- Job: tie together two floor tubes of a home gym that meet at a right angle, and carry the weight stack between them.
- Datum: the point midway between the two stack guides, at half the height of the floor tubes.
- Ends: each meets a vertical flange face, 50 mm high and 166 mm long. The two faces stand at 90 degrees to each other and at 45 degrees to the line through the guides. Extended, they meet 192 mm behind that line.
- Guides: two upright 25 mm steel tubes, 62.5 mm either side of the datum. Each has a 16.5 mm cross hole 23 mm above its foot, for a 16 mm sleeve and M10 bolt.
- Load: 48 kg of weights (472 N), resting on rubber buffers round the guides.
- Dry room; 20,000 a year.

The part spans a corner, holds two guides upright and carries 472 N. A piece of 50 x 50 x 2 mm S235 box tube does this and matches the 50 mm flanges.

Both ends are sawn at 45 degrees, so they sit flat on the flange faces for welding. The tube is 434 mm long on its long side and 334 mm on its short side.

Each guide drops through a 26 mm hole in the top wall only, with 0.5 mm of play all round. The uncut bottom wall is its seat. A 16.5 mm hole through both side walls lines up with the guide's cross hole, so one sleeve and bolt pin it.

With 236 N at each guide, about 130 mm from the end, the moment is 31 Nm. That gives roughly 9 MPa at the drilled section. The tube is sawn, drilled, welded to its flanges and powder-coated.

CAD program (CadQuery, mm):

```python
"""Centre base."""

from math import sqrt
import cadquery as cq

WALL, CORNER = 2, 4  # wall and corner radius of all box tubes
WIDE = 50
GUIDE = (25, 1.5)
HEAVY = 6
SPACER_HOLE = 16.5
PLAY = 0.5
STACK_X = 236
GUIDE_X = 62.5


def box_tube(length, width):
    inner = width - 2 * WALL
    bore = cq.Workplane("XY").box(length, inner, inner).edges("|X").fillet(CORNER - WALL)
    return cq.Workplane("XY").box(length, width, width).edges("|X").fillet(CORNER).cut(bore)


BRIDGE_HALF = STACK_X - (WIDE / 2 + HEAVY) * sqrt(2)


def bridge():
    """The mitred tube that spans the corner."""
    mitre = (
        cq.Workplane("XY")
        .polyline([
            (-BRIDGE_HALF - WIDE, -WIDE),
            (BRIDGE_HALF + WIDE, -WIDE),
            (BRIDGE_HALF - WIDE, WIDE),
            (-BRIDGE_HALF + WIDE, WIDE),
        ])
        .close()
        .extrude(WIDE, both=True)
    )
    return box_tube(2 * STACK_X, WIDE).intersect(mitre)


places = [(-GUIDE_X, 0), (GUIDE_X, 0)]

guide_holes = (
    cq.Workplane("XY", origin=(0, 0, WIDE / 2))
    .pushPoints(places)
    .circle(GUIDE[0] / 2 + PLAY)
    .extrude(5, both=True)
)
spacer_holes = (
    cq.Workplane("XZ")
    .pushPoints(places)
    .circle(SPACER_HOLE / 2)
    .extrude(WIDE, both=True)
)

result = bridge().cut(guide_holes).cut(spacer_holes)
```
